This body joins the last two joints of a palletizing robot. Origin on the tilting axis A5, x forward, y up, z along A5 toward the forearm.

- A5 reducer: face z = −25, 170 spigot, 16 M8 on 188. Its motor: face z = −90, 110 spigot, four M8 on 145, shaft seal 38 x 52 x 7.
- A6 reducer, facing down: axis x = 280, face y = −180, 210 spigot, 16 M8 on 230. Above that face sit a bearing (100 outside, at 80 to 90 mm) and a tube seal (80 outside, at 92 to 100).
- A6 motor, upright: axis x = 267.5, z = −119, face y = −68, same flange as the other.
- Gears of both run in oil.
- Cable clamp, on a face that looks up: x = 195, y = −68, z = 55, two M6 60 apart along x. Hose hanger, on a face that looks along +z: x = 340, y = −135, z = 140, two M10 50 apart along x.
- Zeroing cartridges, whose sprung pins find a notch in the next moving part. A5's screws in along z, M12x1: x = −136, y = 0, seat z = −34. A6's has a holder under the face y = −180, at x = 124, z = 0: two M6 28 apart and two 8 mm dowels 48 apart, all along z.
- The forearm's end has a 106 radius about A5, from z = 24, and its hub, of 100 radius, reaches down to z = 7.
- 180 kg hang under A6. Peak torques: 2,500 N m at A5, 2,450 at A6.
- Each kilogram costs the robot's shoulder about 27 N m.
- 800 a year.

Two reducers at right angles, two motors and two oil rooms have to keep their places to each other. One casting does that without joints that could leak or slip. Weight is dear here, so it is A356 in temper T6, sand-cast with a package of cores and milled from four sides.

A flat cheek, 68 deep, carries A5. It is hollowed from the forearm's side down to an 18 mm wall and ends at z = −30, clear of the forearm. A 26 mm sole ties it to a round pot for A6.

The wall between A5's oil room and its motor is 28 thick, enough for the spigot bore and the shaft seal. Bearing and tube seal sit in stepped bores above A6.

Threads for the reducers are 20 deep, so M8 screws grip 17 mm, over twice their diameter, as aluminium needs. At 28 kN each and friction of 0.15, A5's ring holds 6,300 N m. Milled faces get 4 mm of stock, and pads take the clamps and brackets.

The part in CadQuery (millimetres):

```python
"""Wrist frame."""

import math
import cadquery as cq

FLIP = cq.Location((0, 0, 0), (1, 0, 0), 180)
CENTRE = [(0, 0)]


def polar(radius, angle):
    return radius * math.cos(math.radians(angle)), radius * math.sin(math.radians(angle))


def ring(diameter, count, start=0):
    return [polar(diameter / 2, start + 360 * k / count) for k in range(count)]


def pair(pitch):
    return [(-pitch / 2, 0), (pitch / 2, 0)]


def shift(x, y, z=0):
    return cq.Location((x, y, z))


def turn(angle):
    return cq.Location((0, 0, 0), (0, 0, 1), angle)


WRIST_OUT = 280
PITCH = {6: 1, 8: 1.25, 10: 1.5}
PLUG, PLUG_PITCH, PLUG_SPOT = 16, 1.5, 26  # DIN 908 oil plug
DOWEL = 8
DOWEL_LENGTH = 20
LEAD_IN = 1
STOCK = 4
HOUSING_PLAY = 0.02


class Motor:
    """Flange, spigot and bolt circle of the 130 servo frame."""

    def __init__(self, flange, spigot, circle, screw, sleeve, seal):
        self.flange = flange
        self.spigot = spigot
        self.circle = circle
        self.screw = screw
        self.sleeve = sleeve
        self.seal = seal


WRIST_MOTOR = Motor(flange=12, spigot=110, circle=145, screw=(8, 25), sleeve=38, seal=(38, 52, 7))


class Offset:
    """The centre gear, cable tube and offset pinion of a hollow reducer."""

    def __init__(self, module, wheel, pinion, face, angle, bearing, tube, seal, deck):
        self.module = module
        self.wheel = wheel
        self.pinion = pinion
        self.face = face
        self.angle = angle
        self.bearing = bearing
        self.tube = tube  # bore, seal track, collar
        self.seal = seal
        self.deck = deck

    @property
    def distance(self):
        return self.module * (self.wheel + self.pinion) / 2

    @property
    def shoulder(self):
        return self.face[0] - 4


class Gearbox:
    """A two-stage cycloidal reducer. z = 0 is the face of its case on the motor's housing, +z is toward the output."""

    def __init__(self, name, motor, motor_z, spigot, back, flange, case_circle, case_count, case_screw, offset=None):
        self.name = name
        self.motor = motor
        self.motor_z = motor_z
        self.spigot = spigot
        self.back = back
        self.flange = flange
        self.case_circle = case_circle
        self.case_count = case_count
        self.case_screw = case_screw
        self.offset = offset

    @property
    def case_spots(self):
        return ring(self.case_circle, self.case_count, 180 / self.case_count)

    @property
    def motor_at(self):
        return shift(*(polar(self.offset.distance, self.offset.angle) if self.offset else (0, 0)), self.motor_z)


A5 = Gearbox("A5", WRIST_MOTOR, -65, spigot=170, back=30, flange=18, case_circle=188, case_count=16, case_screw=(8, 35))
A6 = Gearbox("A6", WRIST_MOTOR, -112, spigot=210, back=30, flange=18, case_circle=230, case_count=16, case_screw=(8, 35),
             offset=Offset(2, 90, 30, face=(-76, -61), angle=-96, bearing=(80, 100, 10), tube=(60, 65, 74), seal=(65, 80, 8), deck=-106))
GAUGES = {A5: (180, 136, 37), A6: (180, 100, 54)}  # angle, radius, z
GAUGE_REACH = 46
GAUGE_THREAD = (12, 1)
GAUGE_EAR = 16
HOLDER = (64, 20, 65)
HOLDER_SCREWS = pair(28)
HOLDER_DOWELS = pair(48)
A5_FACE = -25
A6_FACE = -180
CHEEK_RADIUS, CHEEK_NEAR, CHEEK_FAR = 118, -98, -30
CHEEK_FEET = ((10, -136, 46), (185, -152, 30))
POT_RADIUS, MOTOR_BLOCK, SOLE = 138, 146, 26
WRIST_CLAMP, HANGER_PAD = (195, -68, 55), (WRIST_OUT + 60, -135, 140)
CLAMP_PITCH = 60


def placed(body, at):
    return cq.Workplane(obj=body.val().moved(at))


def turned(points):
    """A body turned about Z from an outline of (radius, z) points."""
    return cq.Workplane("XZ").polyline(points).close().revolve(360, (0, 0), (0, 1))


def belt_round(*circles):
    """The outline that a taut belt makes round circles (x, y, radius), given anticlockwise."""
    touch = []
    for (x0, y0, r0), (x1, y1, r1) in zip(circles, circles[1:] + circles[:1]):
        touch.append(math.degrees(math.atan2(y1 - y0, x1 - x0) - math.acos((r0 - r1) / math.hypot(x1 - x0, y1 - y0))))

    def point(k, angle):
        x, y, radius = circles[k % len(circles)]
        dx, dy = polar(radius, angle)
        return x + dx, y + dy

    outline = cq.Workplane().moveTo(*point(0, touch[-1]))
    for k in range(len(circles)):
        sweep = (touch[k] - touch[k - 1]) % 360
        outline = outline.threePointArc(point(k, touch[k - 1] + sweep / 2), point(k, touch[k])).lineTo(*point(k + 1, touch[k]))
    return outline.close()


def cut_square(size, corner, radius):
    return cq.Sketch().rect(size, size).vertices().chamfer(corner).reset().vertices().fillet(radius).reset()


class Holes:
    """Like holes that go down from z = 0 of a face: tapped, reamed, or spot-faced from above."""

    def __init__(self, name, at, spots, d, depth, kind, pitch=0, drilled=0, above=0):
        self.name = name
        self.at = at
        self.spots = spots
        self.d = d
        self.depth = depth
        self.kind = kind
        self.pitch = pitch
        self.drilled = drilled
        self.above = above

    @property
    def lead(self):
        return self.pitch or PITCH[self.d]

    @property
    def core(self):
        if self.kind == "tap":
            return round(self.d - self.lead + 0.01, 1)
        return self.d - 0.2 if self.kind == "ream" else self.d

    @property
    def core_depth(self):
        return self.drilled or self.depth + (3 * self.lead if self.kind == "tap" else 0)


class Seat:
    """A round face or bore that is cleared from top down to floor."""

    def __init__(self, name, at, d, floor, top, fit=False):
        self.name = name
        self.at = at
        self.d = d
        self.floor = floor
        self.top = top
        self.fit = fit


def hole_tools(patterns):
    """What drills, taps and reamers take away."""
    tools = []
    for holes in patterns:
        r, core = holes.d / 2, holes.core / 2
        foot = [(core, -holes.depth), (core, -holes.core_depth)] if holes.core_depth > holes.depth else []
        hole = turned([(0, holes.above), (r, holes.above), (r, -holes.depth), *foot, (0, -holes.core_depth)]).val()
        tools += [hole.moved(holes.at * shift(*spot)) for spot in holes.spots]
    return tools


def seat_tools(seats):
    """What the mill takes away; a bore that fits has a lead-in."""
    tools = []
    for seat in seats:
        r = seat.d / 2
        mouth = [(r, seat.top - LEAD_IN), (r + LEAD_IN, seat.top)] if seat.fit else [(r, seat.top)]
        tools.append(turned([(0, seat.floor), (r, seat.floor), *mouth, (0, seat.top)]).val().moved(seat.at))
    return tools


def case_seats(box, at, rim):
    """Face and H7 bore for a reducer's case, and for a hollow one the centre gear's bearing and the tube's seal."""
    seats = [Seat(f"{box.name} case face", at, 2 * rim, 0, STOCK + 1),
             Seat(f"{box.name} case bore", at, box.spigot, -box.back - 3, 0, True)]
    if o := box.offset:
        floor = o.shoulder - o.bearing[2]
        seats += [Seat("centre gear relief", at, o.bearing[1] + 24, o.shoulder, o.shoulder + STOCK + 1),
                  Seat("centre gear bearing seat", at, o.bearing[1] + HOUSING_PLAY, floor, o.shoulder, True),
                  Seat("inner ring relief", at, o.bearing[1] - 8, floor - 2, floor),
                  Seat("tube seal seat", at, o.seal[1], floor - 2 - o.seal[2], floor - 2, True),
                  Seat("tube passage", at, o.tube[1] + 4, o.deck - 2 * STOCK, floor - 2 - o.seal[2])]
    return seats


def motor_seats(box, at, wall):
    """Face and H7 spigot bore for a motor, and the seat of the input seal where the motor lies below the oil."""
    m, face = box.motor, at * box.motor_at * FLIP
    seats = [Seat(f"{box.name} motor face", face, m.circle + 34, 0, STOCK + 1),
             Seat(f"{box.name} motor spigot", face, m.spigot, -8, 0, True)]
    if not box.offset:
        seats += [Seat("input seal seat", face, m.seal[1], -10 - m.seal[2], -8, True),
                  Seat("pinion passage", face, m.sleeve + 6, -wall - 2, -10 - m.seal[2])]
    return seats


def housing_holes(box, at):
    (d, length), (motor_d, motor_length) = box.case_screw, box.motor.screw
    return [Holes(f"{box.name} case screws", at, box.case_spots, d, length - box.flange + 3, "tap"),
            Holes(f"{box.name} motor screws", at * box.motor_at * FLIP, ring(box.motor.circle, 4, 45), motor_d, motor_length - box.motor.flange + 3,
                  "tap")]


def oil_holes(at, spots, through):
    return [Holes("oil plug seats", at, spots, PLUG_SPOT, 0, "spot", above=STOCK + 1),
            Holes("oil holes", at, spots, PLUG, 15, "tap", PLUG_PITCH, through)]


def pad_face(name, at, d):
    return Seat(name, at, d, 0, STOCK + 1)


def clamp_holes(at):
    return Holes("cable clamp screws", at, pair(CLAMP_PITCH), 6, 14, "tap")


def gauge_seat(box):
    """Under the cartridge's collar, +z toward the notch."""
    angle, radius, z = GAUGES[box]
    return turn(angle) * shift(radius, 0, z - GAUGE_REACH)


def gauge_holes(box, at):
    return [Holes("cartridge seat", at * gauge_seat(box), CENTRE, PLUG_SPOT, 0, "spot", above=STOCK + 1),
            Holes("cartridge thread", at * gauge_seat(box), CENTRE, GAUGE_THREAD[0], GAUGE_EAR + 7, "tap", GAUGE_THREAD[1])]


BRACKET_SCREWS = pair(50)
A5_ON_WRIST = shift(0, 0, A5_FACE)
A6_ON_WRIST = cq.Location((WRIST_OUT, A6_FACE, 0), (1, 0, 0), 90)
CLAMP_ON_WRIST = cq.Location(WRIST_CLAMP, (1, 0, 0), -90)
HANGER_ON_WRIST = shift(*HANGER_PAD)
HOLDER_ON_CASE = turn(GAUGES[A6][0]) * shift(GAUGES[A6][1] + GAUGE_REACH + HOLDER[1] / 2, 0) * turn(90)
HOLDER_ON_WRIST = A6_ON_WRIST * HOLDER_ON_CASE
WRIST_OIL = [(A5_ON_WRIST * A5.motor_at * FLIP, [(77, 0), (0, -77)]),
             (A6_ON_WRIST * shift(0, 0, A6.offset.deck + 2) * FLIP, [polar(80, 0), polar(80, -80)])]
WRIST_SEATS = [*case_seats(A5, A5_ON_WRIST, 112), *motor_seats(A5, A5_ON_WRIST, 28), *case_seats(A6, A6_ON_WRIST, POT_RADIUS - 4),
               *motor_seats(A6, A6_ON_WRIST, 0), pad_face("clamp pad", CLAMP_ON_WRIST, 94), pad_face("hanger pad", HANGER_ON_WRIST, 100),
               pad_face("gauge holder pad", HOLDER_ON_WRIST, 90)]
WRIST_HOLES = [*housing_holes(A5, A5_ON_WRIST), *housing_holes(A6, A6_ON_WRIST), oil_holes(*WRIST_OIL[0], 36)[1], *oil_holes(*WRIST_OIL[1], 28),
               clamp_holes(CLAMP_ON_WRIST), Holes("hanger screws", HANGER_ON_WRIST, BRACKET_SCREWS, 10, 20, "tap"), *gauge_holes(A5, A5_ON_WRIST),
               Holes("gauge holder screws", HOLDER_ON_WRIST, HOLDER_SCREWS, 6, 15, "tap"),
               Holes("gauge holder dowels", HOLDER_ON_WRIST, HOLDER_DOWELS, DOWEL, DOWEL_LENGTH / 2, "ream")]


def pad(at, length, width, depth):
    """A drafted pad with stock on its face."""
    height = depth + STOCK
    flare = 2 * height * math.tan(math.radians(4))
    body = (
        cq.Workplane(origin=(0, 0, -depth))
        .slot2D(length + flare, width + flare)
        .workplane(offset=height)
        .slot2D(length, width)
        .loft()
    )
    return placed(body, at)


def gauge_ear(box, at):
    ear = belt_round((0, 0, GAUGE_EAR), (-40, 0, GAUGE_EAR + 6)).extrude(1 - STOCK - GAUGE_EAR)
    return placed(ear, at * gauge_seat(box) * shift(0, 0, STOCK - 1))


def gear_room(box, depth):
    """The cored room of a reducer's rear half and of its input gears."""
    r = box.spigot / 2 - STOCK
    if not (o := box.offset):
        return turned([(0, 2 * STOCK), (r, 2 * STOCK), (r, -depth), (0, -depth)]).faces("<Z").edges().fillet(3)
    wheel, boss, tube = o.module * (o.wheel + 2) / 2 + 8, o.bearing[1] / 2 + 10, o.tube[1] / 2 - STOCK
    return turned([(0, 2 * STOCK), (r, 2 * STOCK), (r, -depth), (wheel, o.shoulder - 5), (boss + 2, o.shoulder - 5), (boss, o.shoulder + STOCK),
                   (tube, o.shoulder + STOCK), (tube, o.deck - 45), (0, o.deck - 45)])


def wrist_skin():
    x, y, z = A6.motor_at.toTuple()[0]
    cheek = (
        belt_round((0, 0, CHEEK_RADIUS), *CHEEK_FEET)
        .extrude(CHEEK_FAR - CHEEK_NEAR)
        .faces("<Z").edges().fillet(16)
        .faces(">Z").edges().fillet(5)
        .translate((0, 0, CHEEK_NEAR))
    )
    block = (
        cq.Workplane()
        .placeSketch(cut_square(MOTOR_BLOCK - 12, 16, 10))
        .extrude(STOCK - z - 10, taper=4)
        .translate((x, y, z - STOCK))
    )
    sole = (
        belt_round((0, 0, POT_RADIUS + 6), (CHEEK_FEET[0][0] - WRIST_OUT, -70, 36), (x, y + 8, 98))
        .extrude(-SOLE)
        .faces("|Z").edges().fillet(9)
        .translate((0, 0, -1))
    )
    pot = (
        turned([(0, STOCK), (POT_RADIUS - 8, STOCK), (POT_RADIUS - 7, -6), (POT_RADIUS, -6), (POT_RADIUS - 4, A6.offset.deck),
                (0, A6.offset.deck)])
        .faces("<Z").edges().fillet(22)
    )
    rim = turned([(0, STOCK), (108, STOCK), (110, -10), (0, -10)])
    floor = A5.motor_z - STOCK
    recess = turned([(0, floor), (92, floor), (102, floor - 10), (0, floor - 10)])
    return (
        placed(pot.union(sole).union(block), A6_ON_WRIST)
        .union(cheek)
        .union(placed(rim, A5_ON_WRIST))
        .cut(placed(recess, A5_ON_WRIST))
        .union(pad(CLAMP_ON_WRIST, 84, 34, 40))
        .union(pad(HANGER_ON_WRIST, 84, 34, 50))
        .union(pad(HOLDER_ON_WRIST, 80, 30, 8))
        .union(gauge_ear(A5, A5_ON_WRIST))
    )


def wrist_room():
    height = CHEEK_FAR - CHEEK_NEAR - 17
    barrel = cq.Workplane().circle(CHEEK_RADIUS - 7).extrude(height).rotate((0, 0, 0), (0, 0, 1), 90)
    pocket = (  # on the forearm's side of the cheek
        belt_round((0, 0, CHEEK_RADIUS - 16), (CHEEK_FEET[0][0] - 6, -128, 26), (CHEEK_FEET[1][0] - 10, -141, 13))
        .extrude(height)
        .cut(barrel)
        .edges("|Z")
        .filter(lambda e: math.hypot(e.Center().x, e.Center().y) < CHEEK_RADIUS - 6)
        .fillet(5)
        .translate((0, 0, CHEEK_NEAR + 18))
    )
    pot = cq.Workplane().cylinder(300, POT_RADIUS - 10)
    motor = cq.Workplane().circle(WRIST_MOTOR.spigot / 2 - 2 * STOCK).extrude(84)
    return (
        pocket
        .cut(placed(pot, A6_ON_WRIST))
        .union(placed(gear_room(A6, 57), A6_ON_WRIST))
        .union(placed(motor, A6_ON_WRIST * A6.motor_at * shift(0, 0, -2 * STOCK)))
        .union(placed(gear_room(A5, -A5.motor_z - 28), A5_ON_WRIST))
    )


wrist = wrist_skin().cut(wrist_room())
for tools in (seat_tools(WRIST_SEATS), hole_tools(WRIST_HOLES)):
    wrist = cq.Workplane(obj=wrist.val().cut(*tools).clean())

result = wrist
```
